In a vacuum gate valve, a carriage rolls the gate under the port, then buckles at a hinge pin and presses it home; this is the carriage's front half, 600 a year. From the axis of the 3.96 mm hinge pin and the centre line: a spring coil, 6.8 mm across and 6.6 mm long, sits mid-pin, with a leg pushing up 6.3 mm ahead and 6 mm below; gate lugs start 6.9 mm out, the gate's back lies 3.5 mm above, and two wheels, 20 by 4.8 mm, turn 23.5 mm ahead and 1.3 mm below, on 3.96 mm pins gripping from 18.3 to 24.5 mm out. The wheels meet an end plate with 870 N in all while the part tips 3.8° under the gate, and with the valve open a 38.1 mm passage begins 25 mm ahead; it runs ungreased at 1e-11 mbar, baked at 200 °C.

The part carries thrust from one pin to two wheels set wide apart, so it is a fork: two lugs at the hinge, a cross bar, and two arms. The space between the arms stays open, as a bar at their tips, 27.5 mm ahead, would stand 2.5 mm in the open passage.

A 7 mm slot between the lugs takes the spring. It leaves the bar 9 by 9 mm at the middle, where 435 N on each wheel, 21.8 mm outside its lug's middle, gives 435 · 21.8 / 121.5 = 78 MPa. 304L bears that, and suits vacuum and bake, but not the dry hinge. As the part tips, its two 3.3 mm lugs rub on a 17-4PH pin at 435 / (3.3 · 3.96) = 33 MPa, and this pair starts to gall at about 14 MPa. So 304L could seize here, and the stock is Nitronic 60 (UNS S21800): on 17-4PH it bears over 300 MPa before it galls, and it is stronger, and suits vacuum and bake as well.

The top lies 3 mm above the pin, which leaves 0.5 mm under the gate for tipping. 

It is milled from stock, with 3.2 mm inside corners for the cutter. The 4 mm holes are reamed in one set-up, 23.56 mm apart lengthwise: play at pins and wheel bores takes off 0.06 mm under thrust.

The part in CadQuery (millimetres):

```python
"""Fore carriage."""

from math import hypot
import cadquery as cq

EDGE = 0.4
SEAT_H = 0.5
ROOM_H = 20.4
PLAY = 0.04
PIN_D = 4
SIDE_PLAY = 0.1
GATE_T = 3.5
GATE_GAP = 0.05
LIFT = 1.55
HINGE_DROP = 3.5
BOSS_IN = 6.9
WHEEL_D = 20
BEAR = PLAY / 2  # the seating thrust presses each pin to one side of its hole, so the holes that carry it lie so much further out
ARM_IN, ARM_OUT, CORNER_R = 18.4, 24.4, 3.2
FORE_RUN, FORE_NOSE, FORE_BAR, FORE_TAIL = 23.5, 27.5, (7, 17), 3.5  # from the gate's hinge pin
FORE_TOP, FORE_T, FORE_GAP, FORE_GAP_L = 3, 9, 7, 8
AXLE_Z = (WHEEL_D - ROOM_H) / 2
HINGE_Z = ROOM_H / 2 - SEAT_H - GATE_GAP - GATE_T - HINGE_DROP
FORE_DROP = HINGE_Z - LIFT - AXLE_Z


def fore_body():
    """Of Nitronic 60 (UNS S21800): 304L would gall on the dry 17-4PH hinge pin."""
    lug = BOSS_IN - SIDE_PLAY
    half = [(FORE_TAIL, lug), (-FORE_BAR[0], lug), (-FORE_BAR[0], ARM_OUT), (-FORE_NOSE, ARM_OUT), (-FORE_NOSE, ARM_IN), (-FORE_BAR[1], ARM_IN)]
    top = cq.Workplane("XY", origin=(0, 0, FORE_TOP))
    body = (
        top.polyline(half + [(x, -y) for x, y in half[::-1]])
        .close()
        .extrude(-FORE_T)
        .edges("|Z")
        .filter(lambda e: any(hypot(e.Center().x - x, abs(e.Center().y) - y) < EDGE for x, y in (half[1], half[5])))
        .fillet(CORNER_R)
    )
    gap = top.slot2D(2 * FORE_GAP_L, FORE_GAP).extrude(-FORE_T)  # room for the spring
    return body.cut(gap)


pins = (
    cq.Workplane("XZ")
    .pushPoints([(BEAR, 0), (-FORE_RUN - PLAY, -FORE_DROP)])
    .circle(PIN_D / 2)
    .extrude(ARM_OUT + 1, both=True)
)

result = fore_body().cut(pins)
```
